The left side and left half of the top of a graphics card enclosure, fitted once at the factory. Datum: middle of the case's lower rear edge; x right, y forward, z up, in mm. The case outline is 198 x 234.

- Coated end walls have their outer faces at y 1.2 and 380.8, with 2.7 holes at (x, z) (-94.2, 71), (-94.2, 194) and (-44, 229). A front fascia starts at y 382.7.
- The base's side ends at z 21.
- A rail, top face at z 232.8, runs below the top from x -81 to 16. The heads of its rivets, 5 across and 1 high, stand on the outer faces of both end walls at (x, z) (-68.7, 227) and (-19.3, 227). The removable lid starts at x 2.
- This part carries a 120 x 120 x 25 case fan, 172 g, centred at y 270, z 130. It has holes 105 apart for 5 mm self-tapping screws and a 115.6 bore, and blows outwards.
- The power supply, its side at x -83, draws air through a 120 fan centred at y 72, z 136.

No opening may admit a 12 mm finger. Yearly need: 20,000.

One sheet bent round the upper left corner gives side and top without a seam. It is 1.2 mm DC01 steel: the hole fields are pierced in a die, the edges and the 11.2 mm corner are folded on a brake, and the part is powder coated.

Flanges 8 mm wide overlap the end walls. They stand 0.35 mm off them, because those faces lie several bends apart and both are coated. The rivet holes are 2.9 mm over 2.7, to float. At the top the flange is split into two tabs, which clear the heads of the rail's rivets, and stops short of the round corner.

The side ends at z 24.5, a 3.5 mm gap above the base, with an 8 mm inward return to stiffen that edge.

The air holes are 5 mm, well under a finger. Those for the case fan have webs of about 1.5 mm and stay inside its bore, so the fan's rim covers none. The four fan screws are countersunk to keep the side flat.

The part in FreeCAD (millimetres):

```python
"""Fixed cover."""

from math import dist, sqrt

import FreeCAD as App
import Part
from FreeCAD import Vector

WIDTH, HEIGHT = 198, 234
DEPTH = 382
SKIN = 1.2
WALL = 1.0
CORNER = 10 + SKIN  # the covers' flanges stop at this radius, with no lip drawn round it
FIT = 0.7
OVER = FIT / 2  # the end flanges of fixed cover and side panel stand so far off the end walls
SIDE = WIDTH / 2
EDGE = 2 * SKIN  # outer radius of a cover's flange
INSIDE = SKIN + WALL  # inner face of the rear panel
LIP = 8
COVER_BOTTOM = 24.5
RETURN, RETURN_END = 8, 24  # inward edges of the side covers
COVER_EDGE = -7.6
COVER_TABS = [(CORNER - SIDE, -71, 0, 1.5), (-57, -22, 5, 1.5)]  # top flanges: from, to, and the slant of each end
INTAKE_D, INTAKE_PITCH = 5, (8, 7)
SUPPLY_INTAKE = (15, 17)
RIVET_CLEAR = 2.9
SIDE_RIVETS, TOP_RIVET = [(-94.2, 71), (-94.2, 194)], (-44, 229)
COVER_RIVETS = [*SIDE_RIVETS, TOP_RIVET]
RELIEF = 1.8
ATX_H = 150
ATX_D = 140
ATX_AT = (-83, 61)
FAN_PITCH = 105
FAN_BORE = 115.6
FAN_AT, EXHAUST, EXHAUST_PITCH = (270, 130), (19, 21), (6.5, 5.6)
FAN_SCREW_HEAD = 7
FAN_SCREW_CLEAR = 5.3


def intake(centre, count, spacing=INTAKE_PITCH):
    """Staggered hole centres about a point."""
    (columns, rows), (pitch, rise) = count, spacing
    return [(centre[0] + (i - (columns - 1 - j % 2) / 2) * pitch, centre[1] + (j - (rows - 1) / 2) * rise)
            for j in range(rows) for i in range(columns - j % 2)]


def flange(start, end, way, leg, slants=(0, 0), tip=1.5):
    """A square bend along the outer corner from start to end, with its leg.

    way points along the leg; the sheet that it leaves lies along (end - start) x way.
    """
    start, way = Vector(*start), Vector(*way)
    run = Vector(*end) - start
    length = run.Length
    along = run * (1 / length)
    across = along.cross(way)

    def point(u, v, w=0):
        return start + along * u + way * v + across * w

    outer, inner = EDGE - EDGE * sqrt(0.5), EDGE - (EDGE - SKIN) * sqrt(0.5)
    profile = Part.Wire([
        Part.Arc(point(0, EDGE), point(0, outer, outer), point(0, 0, EDGE)).toShape(),
        Part.LineSegment(point(0, 0, EDGE), point(0, SKIN, EDGE)).toShape(),
        Part.Arc(point(0, SKIN, EDGE), point(0, inner, inner), point(0, EDGE, SKIN)).toShape(),
        Part.LineSegment(point(0, EDGE, SKIN), point(0, EDGE)).toShape(),
    ])
    bend = Part.Face(profile).extrude(run)
    outline = Part.makePolygon([
        point(0, EDGE), point(slants[0], leg), point(length - slants[1], leg), point(length, EDGE), point(0, EDGE)
    ])
    sheet = Part.Face(outline).extrude(across * SKIN)
    corners = [edge for edge in sheet.Edges
               if abs(edge.Length - SKIN) < 1e-6 and abs((edge.CenterOfMass - start).dot(way) - leg) < 1e-6]
    return bend.fuse(sheet.makeFillet(tip, corners))


# Top and side, as far as the middle
front = EDGE - OVER
outer, inner = CORNER - CORNER * sqrt(0.5), CORNER - (CORNER - SKIN) * sqrt(0.5)
a = Vector(-SIDE, front, COVER_BOTTOM)
b = Vector(-SIDE, front, HEIGHT - CORNER)
c = Vector(CORNER - SIDE, front, HEIGHT)
d = Vector(COVER_EDGE, front, HEIGHT)
e = Vector(COVER_EDGE, front, HEIGHT - SKIN)
f = Vector(CORNER - SIDE, front, HEIGHT - SKIN)
g = Vector(SKIN - SIDE, front, HEIGHT - CORNER)
h = Vector(SKIN - SIDE, front, COVER_BOTTOM)
profile = Part.Wire([
    Part.LineSegment(a, b).toShape(),
    Part.Arc(b, Vector(outer - SIDE, front, HEIGHT - outer), c).toShape(),
    Part.LineSegment(c, d).toShape(),
    Part.LineSegment(d, e).toShape(),
    Part.LineSegment(e, f).toShape(),
    Part.Arc(f, Vector(inner - SIDE, front, HEIGHT - inner), g).toShape(),
    Part.LineSegment(g, h).toShape(),
    Part.LineSegment(h, a).toShape(),
])
cover = Part.Face(profile).extrude(Vector(0, DEPTH - 2 * front, 0))

# End flanges and their rivet holes
flanges = [flange((-SIDE, -OVER, COVER_BOTTOM), (-SIDE, -OVER, HEIGHT - CORNER), (1, 0, 0), LIP)]
for left, right, slant_left, slant_right in COVER_TABS:
    flanges.append(
        flange((left, -OVER, HEIGHT), (right, -OVER, HEIGHT), (0, 0, -1), LIP, (slant_left, slant_right))
    )
flanges += [part.mirror(Vector(0, DEPTH / 2, 0), Vector(0, 1, 0)) for part in flanges]
cover = cover.multiFuse(flanges)
cover = cover.cut([
    Part.makeCylinder(RIVET_CLEAR / 2, DEPTH + 2 * EDGE, Vector(x, -EDGE, z), Vector(0, 1, 0))
    for x, z in COVER_RIVETS
])

# The inward flange that stiffens the lower edge, with a relief at each end
cover = cover.cut(
    Part.makeBox(SKIN, DEPTH - 2 * RETURN_END, 2 * EDGE, Vector(-SIDE, RETURN_END, COVER_BOTTOM - EDGE))
)
for y in (RETURN_END - RELIEF, DEPTH - RETURN_END):
    cover = cover.cut(
        Part.makeBox(SKIN, RELIEF, 2 * (EDGE + SKIN), Vector(-SIDE, y, COVER_BOTTOM - EDGE - SKIN))
    )
cover = cover.fuse(
    flange((-SIDE, DEPTH - RETURN_END, COVER_BOTTOM), (-SIDE, RETURN_END, COVER_BOTTOM), (1, 0, 0), RETURN)
).removeSplitter()

# Fan screws
inward = Vector(1, 0, 0)
screws = []
for y in (FAN_AT[0] - FAN_PITCH / 2, FAN_AT[0] + FAN_PITCH / 2):
    for z in (FAN_AT[1] - FAN_PITCH / 2, FAN_AT[1] + FAN_PITCH / 2):
        at = Vector(-SIDE, y, z)
        screws.append(Part.makeCylinder(FAN_SCREW_CLEAR / 2, 2 * EDGE, at, inward))
        screws.append(Part.makeCone(FAN_SCREW_HEAD / 2, 0, FAN_SCREW_HEAD / 2, at, inward))
cover = cover.cut(screws)

# Air holes
exhaust = [hole for hole in intake(FAN_AT, EXHAUST, EXHAUST_PITCH) if dist(hole, FAN_AT) < (FAN_BORE - INTAKE_D) / 2]
supply = intake((INSIDE + ATX_D / 2 + 4, ATX_AT[1] + ATX_H / 2), SUPPLY_INTAKE)
cover = cover.cut([
    Part.makeCylinder(INTAKE_D / 2, 2 * EDGE, Vector(-SIDE - EDGE, y, z), inward) for y, z in supply + exhaust
])

result = cover
Part.show(result)
```
